The fender of a greenhouse cart needs an end piece that closes it toward the cart's front. The rear end is the same, turned half round, so we need 60 a year, all of one hand.

Measure outward from the body's side, forward from the fender's end, and up from the floor. The fender is 2 mm sheet. Its top is 232 mm up at the body and falls outward at 18.5 degrees to an upright side at 214, over a 14 mm radius. Its lower edge is 55 up. The end cover's front meets the body's side about 200 forward at 96 up, and leans back to about 182 at 220 up.

There are three M4 threads. One is in a flange 2 mm under the fender's top surface, 16 outward and 11 forward; the flange reaches 28 outward and 88 forward. One is in a tab 2 mm inside the outer side, 11 forward and 65 up; the tab reaches 29 forward and 135 up. The last is in a plate 13 outward, 182 forward and 96 up, which faces forward, turned 16 degrees outward. The piece's mirror twin, which must match it, has a sensor bracket inside that reaches 160 forward, from 19 to 54 outward. Inside this piece a castor's wheel, 75 high, swings within 68 of an upright axis 143 outward and 13 forward. The piece pushes through stems and gets bumped.

This corner curves in three directions and has to meet a sheet fender on one side and a formed cover on the other. I print it in PA12 powder and paint it; a forming tool would hold us to one shape for 60 pieces a year.

The front sweeps back at 24.5 degrees and turns into the side over an 85 mm radius, so stems are pushed aside and find no square corner. Mirrored, the same shape still clears the sensor bracket. The castor's wheel swings widest at its axle, below this piece; at the lower edge, 55 up, it reaches 64 from its upright axis and stays 5 mm off the side wall. Top slope and 14 mm edge continue the fender's, with a 0.6 mm joint.

Walls are 3 mm. Over the flange and the tab they are rebated to 2 mm, so the outside stays in line with the sheet. At the front a 12 mm post reaches back to the angled plate, and its screw head sits in a 9 mm recess. The three screw holes are 5 mm wide for M4, which takes up 0.5 mm of the frame's welding errors each way. Welded freely, a frame of this size can be out by 1 mm or more, so the tab and the angled plate must be welded on in a jig that holds their threads within 0.5 mm.

The model, in CadQuery:

```python
"""Right corner, drawn where it sits on the cart: x = 0 is the cart's middle, z = 0 the floor, and the front is toward -y.
The piece lies at -x. Outward counts from x = -176 toward -x, and forward from y = -457 toward -y."""

import math
import cadquery as cq

CART_X, BODY_X = 390, 176  # half widths over the fenders and over the side panels
SKIRT_Z = 55
SHOULDER_Z = 232
SHEET = 2
COVER_HOLE = 5
NOSE_PROFILE = [(20, -676), (50, -682), (100, -686), (160, -682), (232, -665), (324, -633), (400, -596), (480, -549), (540, -494), (570, -460)]  # z, y on the centre line
NOSE_CROWN = 560
NOSE_WALL = 3
SEAM = [(232, -546), (287, -534), (335, -516), (387, -489), (430, -461), (476, -427), (505, -403), (522, -396)]  # z, y of the joint with the side panel
PLATE_Z = 96
FENDER_SLOPE, FENDER_R = 18.5, 14
FENDER_Y = 457  # where the printed corners begin
CORNER_Y, CORNER_SWEEP, CORNER_R, CORNER_WALL = -657, 24.5, 85, 3
FENDER_SCREW_X = 192
CORNER_SCREW_Y = 468
SKIRT_SCREW_Z = SKIRT_Z + 10
TAB_ANGLE = 16
TAB_GAP = 12
TAB_CORNER_U = 40
TUBE = 30
RAIL_Z = 150
CASTOR_Y = 470


def sin(a):
    return math.sin(math.radians(a))


def cos(a):
    return math.cos(math.radians(a))


def tan(a):
    return math.tan(math.radians(a))


def span(x0, x1, y0, y1, z0, z1):
    return cq.Workplane(origin=(x0, y0, z0)).box(x1 - x0, y1 - y0, z1 - z0, centered=False)


def along(rows, z):
    """y at height z on the smooth curve through rows of (z, y)."""
    curve, lo, hi = cq.Edge.makeSpline([cq.Vector(0, y, h) for h, y in rows]), 0, 1
    for _ in range(32):
        mid = (lo + hi) / 2
        lo, hi = (mid, hi) if curve.positionAt(mid).z < z else (lo, mid)
    return curve.positionAt(lo).y


TAB_OUT = cq.Vector(sin(TAB_ANGLE), -cos(TAB_ANGLE), 0)
TAB_ALONG = cq.Vector(cos(TAB_ANGLE), sin(TAB_ANGLE), 0)
NOSE_FOOT = cq.Vector(0, along(NOSE_PROFILE, PLATE_Z) + NOSE_CROWN, PLATE_Z) + TAB_OUT * NOSE_CROWN
CORNER_FOOT = cq.Plane(NOSE_FOOT + TAB_ALONG * TAB_CORNER_U - TAB_OUT * (NOSE_WALL + 2), TAB_ALONG, TAB_OUT)
CORNER_BOSS = TAB_GAP - 2
FENDER_OUT = cq.Vector(sin(FENDER_SLOPE), 0, cos(FENDER_SLOPE))


def slope(x, below=0):
    """(x, z) on the fender's top, or so far under it."""
    return x, SHOULDER_Z - below / cos(FENDER_SLOPE) - (x - BODY_X) * tan(FENDER_SLOPE)


def on_fender(x, y, below=0):
    """A plane on the fender's top, with its normal pointing out of the material."""
    x, z = slope(x, below)
    return cq.Plane((x, y, z), (0, 1, 0), FENDER_OUT)


CORNER_SKIRT = cq.Plane((CART_X, -CORNER_SCREW_Y, SKIRT_SCREW_Z), (0, 1, 0), (1, 0, 0))
PANEL_FLANGE = 28


def corner_body(inset):
    """The fender's end: its front follows the nose, its top and skirt the fender."""
    x0, x1, y1 = BODY_X - 30 - inset, CART_X - inset, -FENDER_Y + 30 + inset
    rows = []
    for z in (SKIRT_Z - 10 - inset, 105, 170, SHOULDER_Z + 25):
        lean = along(NOSE_PROFILE, z) - along(NOSE_PROFILE, PLATE_Z)
        front = [(x, CORNER_Y + lean + inset / cos(CORNER_SWEEP) + (x - BODY_X) * tan(CORNER_SWEEP)) for x in (x0, x1)]
        points = [cq.Vector(x, y, z) for x, y in [*front, (x1, y1), (x0, y1)]]
        row = cq.Wire.makePolygon(points, close=True)
        outer = min(row.Vertices(), key=lambda v: v.Y - v.X)
        rows.append(row.fillet2D(CORNER_R - inset, [outer]))
    above = cq.Workplane(on_fender(BODY_X, 0, inset)).rect(2000, 2000).extrude(300)
    return (
        cq.Workplane(obj=cq.Solid.makeLoft(rows))
        .cut(above)
        .faces(cq.selectors.DirectionMinMaxSelector(FENDER_OUT, True))
        .edges()
        .filter(lambda e: e.Center().x > BODY_X and e.Center().y < -FENDER_Y + 25)
        .fillet(FENDER_R - inset)
    )


corner = (
    corner_body(0)
    .cut(corner_body(CORNER_WALL))
    .intersect(span(BODY_X + 0.5, CART_X + 1, -700, -FENDER_Y - 0.6, SKIRT_Z, SHOULDER_Z + 1))
    .union(cq.Workplane(CORNER_FOOT).circle(12 / 2).extrude(-CORNER_BOSS))
    .cut(cq.Workplane(CORNER_FOOT).circle(9 / 2).extrude(5))
)

# rebates for the panel's flange and the skirt tab
flange = (
    cq.Workplane("XZ", origin=(0, -FENDER_Y, 0))
    .polyline([
        (BODY_X, SHOULDER_Z + 1),
        (BODY_X + 2, SHOULDER_Z + 1),
        slope(BODY_X + 2, SHEET),
        slope(BODY_X + PANEL_FLANGE + 2, SHEET),
        slope(BODY_X + PANEL_FLANGE + 2, 9),
        slope(BODY_X, 9),
    ])
    .close()
    .extrude(-SEAM[0][1] - FENDER_Y)
)
corner = corner.cut(flange).cut(
    span(CART_X - 6, CART_X - SHEET, -CASTOR_Y - 22, -FENDER_Y, SKIRT_Z, RAIL_Z - TUBE / 2 + 2)
)

for place in (CORNER_FOOT, CORNER_SKIRT, on_fender(FENDER_SCREW_X, -CORNER_SCREW_Y)):
    corner = corner.cut(cq.Workplane(place).workplane(offset=1).circle(COVER_HOLE / 2).extrude(-(TAB_GAP + 2)))

result = corner.mirror("YZ")
```
